- Two of these hold two chain wheels on top of a sweeper's steering fork: one under the lower wheel, one between the wheels.
- Datum: the fork's top face and the steering axis.
- Chain wheels: 6 thick. Their chains, 08B-1, are 14 wide over the plates and 17 over the pins, and come no closer to the axis than 91.
- Keep at least 5 free between the chains, and between the lower chain and the fork.
- The whole stack must stay below a fixed bearing tube, 90 in diameter, that starts 48 above the fork. Only the screw heads may stand beside it.
- Four M8 screws on a circle of 116 clamp everything to the fork.
- A collar of 50 diameter turns with it in the middle.
- Torque: 380 N m at most.
- 120 a year.

Height decides this part. Two chain wheels take 12 of the 48 mm, so a ring may be 18 mm thick at most. The chains need 17 + 5 − 6 = 16 mm at least, measured over their pins. A 15 mm ring would leave only 4 mm between the chains, 1 mm too little. So the ring is 16 mm thick, also a stock plate. That leaves 5 mm between the chains, 10.5 mm under the lower one, and 4 mm below the bearing tube. The chains' small sprockets must stand level with their wheels. Their designer is asked to set them, and the holes for their pins in both shafts, higher than for 15 mm rings: by 1 mm at the lower chain and 2 mm at the upper one.

The screw heads are 8 mm high and reach past the tube's lower end, but they stand 6.5 mm outside it.

The ring is 144 mm across, which leaves 14 mm of metal outside the screw circle and 19 mm to the chain. The 70 mm bore clears the collar by 10 mm.

Friction carries the torque. Four M8 screws at about 17 kN each hold 0.15 × 4 × 17,000 × 0.058 = 590 N m, against 380.

A flat ring with four 9 mm holes needs only the laser. S235 is enough for a piece in plain compression, and zinc keeps its faces thin and even, where paint would settle under the screws.

The model, in build123d:

```python
"""Spacer ring."""

import math
from build123d import *

SPROCKET_PCD = 116
RING_T = 16  # keeps the chains 5 apart, measured over their pins
Z = Vector(0, 0, 1)
CUT = Mode.SUBTRACT


def polar(radius, angle, centre=(0, 0)):
    return centre[0] + radius * math.cos(math.radians(angle)), centre[1] + radius * math.sin(math.radians(angle))


def boss(points, way, d, length, mode=Mode.ADD):
    """Extrudes a circle from each point."""
    points = points if isinstance(points, list) else [points]
    extrude([Face(Wire.make_circle(d / 2, Plane(Vector(p), z_dir=Vector(way)))) for p in points], length, dir=Vector(way), mode=mode)


def hole(points, way, d, depth):
    boss(points, way, d, depth, CUT)


def ring(radius, count, z, start=0):
    return [(*polar(radius, start + 360 * k / count), z) for k in range(count)]


with BuildPart() as p:
    boss((0, 0, 0), Z, SPROCKET_PCD + 28, RING_T)
    hole((0, 0, 0), Z, 70, RING_T)
    hole(ring(SPROCKET_PCD / 2, 4, 0, 45), Z, 9, RING_T)

result = p.part
```
